An outdoor-grade control box, 380 mm long and 183 mm deep to its rim, needs one side wall that also ventilates it. The wall is welded to the box's back and to two end walls of 1.2 mm sheet. Over their last 19 mm before this wall, the end walls stop 2.4 mm below the rim. A filter fan and an outlet filter snap into it from outside; each needs a 125 mm square opening, and has a 148 mm square bezel. The fan moves 55 m³/h to remove 150 W. The lid closes 2 mm above the rim, on a soft seal 15 mm wide that starts 4 mm in from the wall's outer face. The air is humid, and 20 boxes are built a year.

The fan's flow carries off 150 W at a rise of about 8 K, provided the air crosses the box. I put the openings 180 mm apart, at 105 and 285 mm along the wall, so that 32 mm stay between the bezels. Both are centred in the depth.

The wall is 304 sheet of 1.2 mm, like its neighbours, which makes the welds even. Its rim is folded inward by 20 mm. That gives the seal, which covers 4 to 19 mm from the face, a full flat seat, and it stiffens an edge weakened by two large openings.

The sheet stops 0.6 mm short at each end. It then covers half of the end wall's edge and leaves a corner for the weld. The folded rim passes 1.2 mm above the end walls' lowered corners. The weld must fill that slot too, since it lies below the seal and would let in spray and dust past the filters. The end walls' own folded rims end 0.5 mm short of this one. That gap runs under the seal into the box, so it must be welded as well, and ground flush for the seal.

A laser cuts outline and openings in one run, and one bend finishes it.

The part in build123d (millimetres):

```python
"""Fan side. The origin is the middle of the box's back, 380 long in x and 480 wide in y; z runs up to the rim."""

import math
from build123d import *

SHEET = 1.2
CONSOLE = (380, 480, 200)
BOX_DEPTH = 183
BOX_LIP = 20
FAN_X = (105, 285)
FAN_CUT = 125
Z = Vector(0, 0, 1)
CUT = Mode.SUBTRACT


def both(half):
    return -half, half


def prism(face, plane, start, end, mode=Mode.ADD):
    extrude(plane.offset(start) * face, end - start, dir=plane.z_dir, mode=mode)


def corner(a, b, c, radius):
    """Where an arc of that radius leaves a-b, its middle, and where it joins b-c."""
    back, on = (a - b).normalized(), (c - b).normalized()
    half = math.radians(back.get_angle(on)) / 2
    return b + back * radius / math.tan(half), b + (back + on).normalized() * radius * (1 / math.sin(half) - 1), b + on * radius / math.tan(half)


def filleted(points, radii):
    """The lines and arcs of a path with rounded corners."""
    points, edges = [Vector(p) for p in points], []
    last = points[0]
    for a, b, c, radius in zip(points, points[1:], points[2:], radii):
        arc = corner(a, b, c, radius)
        edges += [Edge.make_line(last, arc[0]), Edge.make_three_point_arc(*arc)]
        last = arc[2]
    return edges + [Edge.make_line(last, points[-1])]


def folded(points, t, radius=None):
    """The section of a bent sheet: the metal lies left of the line; the inside radius is t unless given."""
    points, radius = [Vector(p) for p in points], radius or t
    lefts = [Z.cross(b - a).normalized() for a, b in zip(points, points[1:])]
    mitres = [lefts[0], *((a + b) / (1 + a.dot(b)) for a, b in zip(lefts, lefts[1:])), lefts[-1]]
    inner = [p + m * t for p, m in zip(points, mitres)]
    turns = [a.cross(b).Z > 0 for a, b in zip(lefts, lefts[1:])]
    return Face(Wire(filleted(points, [radius + t * left for left in turns]) + filleted(inner, [radius + t * (not left) for left in turns])
                     + [Edge.make_line(points[k], inner[k]) for k in (0, -1)]))


fans = FAN_X

length, width, _ = CONSOLE
with BuildPart() as side:
    prism(folded([(width / 2, 0), (width / 2, BOX_DEPTH), (width / 2 - BOX_LIP, BOX_DEPTH)], SHEET), Plane.YZ, *both(length / 2 - SHEET / 2))
    for x in fans:
        with Locations((x - length / 2, width / 2, BOX_DEPTH / 2)):
            Box(FAN_CUT, 2 * SHEET, FAN_CUT, mode=CUT)

result = side.part
```
